- Clear ring under the lid of a diving hull; it locks the lid by a twist and closes on a seal.
- Datum: hull axis and middle plane; heights up, bearings anticlockwise.
- Lid shell, aluminium: rim at height 10, radii 157.5 to 160; inner edge radius 17.5 about radius 140, height 12.85; notches 6.2 wide, 2.3 deep at 30, 150 and 270°. Over the notches it carries three arches, which must lock between the thrusters at 90, 210 and 330°.
- Fixed ring below: shoulder at height 8; land of radius 146.95 up to 16.7, with an O-ring at 11 to 15 standing out to 147.8; neck of radius 143 above.
- Its six lugs: radius 146.2, undersides at 21.3, 29° long, from -15, 49, 105, 169, 225 and 289°. Just clockwise of each start, a 3 mm stop pin at height 19 reaches radius 145.
- Loads: 8 kN down at 10 m depth, 240 N up. Fresh water, 4 to 60 °C.
- Yearly need: 1.

The ring must be clear, seal on its bore and lock under the lugs, so it is milled from cast acrylic plate.

The bore is 147.1 mm in radius, 0.15 off the land. Below it a 20° cone opens to 148.2, wider than the standing O-ring, so the cord is pressed in gradually and not cut.

Six tabs, 4 mm thick, reach in to radius 143.3 and pass 2.9 mm under the lugs. They are 30° and 22° long by turns. The gaps between lugs are 35° and 27°, so a wide tab cannot enter a narrow gap and the lid goes on only in its right positions. The stop pins end the twist at both ends.

A flange 2 mm thick carries the shell's rim on the shoulder. The 8 kN on the rim's 2,500 mm² is 3.2 MPa. The spigot stays 2 mm off the shell, for a soft bond that absorbs thermal growth; three 6 mm keys fit the notches.

The model, in FreeCAD:

```python
"""Lid ring."""

import FreeCAD as App
import Part
from FreeCAD import Vector
from math import asin, copysign, cos, degrees, hypot, radians, sin, sqrt, tan

BAYS = (30, 150, 270)  # the lid's arches, and the keys under them
HULL_R, HULL_H, WALL, RIM_Z = 160, 100, 2.5, 10
CROWN_R, KNUCKLE_R = 600, 20
KNUCKLE_X = HULL_R - KNUCKLE_R
CROWN_Z = HULL_H / 2 - CROWN_R
CROWN_END = degrees(asin(KNUCKLE_X / (CROWN_R - KNUCKLE_R)))
KNUCKLE_Z = CROWN_Z + (CROWN_R - KNUCKLE_R) * cos(radians(CROWN_END))
BOND = 2  # polyurethane between shell and ring; from 4 to 60 C it is strained by 15% at most
KEY_W = 6
KEY_H = 2
BAND_TOP = 8
POCKET_R = 149
SEAL_BORE_R = 147.1
SEAL_LEAD, SEAL_LEAD_ANGLE = 3, 20  # the lid ring's lead-in, whose mouth clears the ring all round; greased, it seats with about 250 N
LUG_CORNER = 2.1
TAB_R = 143.3
TAB_Z = 17
TAB_TOP = 21
TAB_LEAD = 0.6
LUGS, TAB_ARCS = 6, (30, 22)  # wide and narrow by turns, so that the lid enters only with its arches between the thrusters
TABS = [(k * 360 / LUGS - TAB_ARCS[k % 2] / 2, TAB_ARCS[k % 2]) for k in range(LUGS)]  # each from its clockwise end


def polar(r, angle):
    return Vector(r * cos(radians(angle)), r * sin(radians(angle)), 0)


def spigot_edge(height):
    """Radius at which a ring's bonded spigot follows the inside of a shell, at that height."""
    return KNUCKLE_X + sqrt((KNUCKLE_R - WALL - BOND) ** 2 - (height - KNUCKLE_Z) ** 2)


def toothed_circle(root, tip, teeth):
    """A circle with teeth outside or inside it, each from a bearing over an arc, rounded at their roots."""
    centre_r = root + copysign(LUG_CORNER, tip - root)
    turn = degrees(asin(LUG_CORNER / centre_r))
    side_r = sqrt(centre_r ** 2 - LUG_CORNER ** 2)

    def corner(angle, way):
        """Points of a root's rounding: on the circle, midway, and on the tooth's side."""
        centre = polar(centre_r, angle + way * turn)
        start, end = polar(root, angle + way * turn), polar(side_r, angle)
        middle = centre + (start + end - centre * 2).normalize() * LUG_CORNER
        return start, middle, end

    edges = []
    for k, (a, arc) in enumerate(teeth):
        b = a + arc
        following = teeth[(k + 1) % len(teeth)][0]
        gap = (following - b) % 360
        a_root, a_mid, a_side = corner(a, -1)
        b_root, b_mid, b_side = corner(b, 1)
        edges += [
            Part.Arc(a_root, a_mid, a_side).toShape(),
            Part.LineSegment(a_side, polar(tip, a)).toShape(),
            Part.Arc(polar(tip, a), polar(tip, (a + b) / 2), polar(tip, b)).toShape(),
            Part.LineSegment(polar(tip, b), b_side).toShape(),
            Part.Arc(b_side, b_mid, b_root).toShape(),
            Part.Arc(b_root, polar(root, b + gap / 2), polar(root, following - turn)).toShape(),
        ]
    return Part.Face(Part.Wire(edges))


SPIGOT_R = HULL_R - WALL - BOND
KEY_ARC = degrees(KEY_W / HULL_R)
SEAL_CONE = ((SEAL_BORE_R + SEAL_LEAD * tan(radians(SEAL_LEAD_ANGLE)), BAND_TOP), (SEAL_BORE_R, BAND_TOP + SEAL_LEAD))


def key_outline():
    return toothed_circle(SPIGOT_R, HULL_R, [(bay - KEY_ARC / 2, KEY_ARC) for bay in BAYS])


def tab_outline():
    return toothed_circle(SEAL_BORE_R, TAB_R, TABS)


points = [Vector(r, 0, z) for r, z in (
    (spigot_edge(TAB_TOP), TAB_TOP), (0, TAB_TOP), (0, TAB_Z), (SEAL_BORE_R, TAB_Z), *SEAL_CONE[::-1],
    (HULL_R, BAND_TOP), (HULL_R, RIM_Z), (SPIGOT_R, RIM_Z), (SPIGOT_R, KNUCKLE_Z))]
edges = [Part.LineSegment(p, q).toShape() for p, q in zip(points, points[1:])]
middle_z = (KNUCKLE_Z + TAB_TOP) / 2
edges.append(Part.Arc(points[-1], Vector(spigot_edge(middle_z), 0, middle_z), points[0]).toShape())
profile = Part.Face(Part.Wire(edges))

ring = profile.revolve(Vector(0, 0, 0), Vector(0, 0, 1), 360)
ring = ring.cut(tab_outline().extrude(Vector(0, 0, HULL_H)))
tab_edges = [e for e in ring.Edges
             if e.BoundBox.ZMin > TAB_TOP - 0.01 and all(hypot(v.X, v.Y) < POCKET_R for v in e.Vertexes)]
ring = ring.makeChamfer(TAB_LEAD, tab_edges)  # leads the tabs under the lugs

keys = key_outline().extrude(Vector(0, 0, KEY_H))
keys = keys.cut(Part.makeCylinder(POCKET_R, KEY_H + 2, Vector(0, 0, -1)))
keys = keys.translated(Vector(0, 0, RIM_Z))

result = ring.fuse(keys).removeSplitter()
Part.show(result)
```
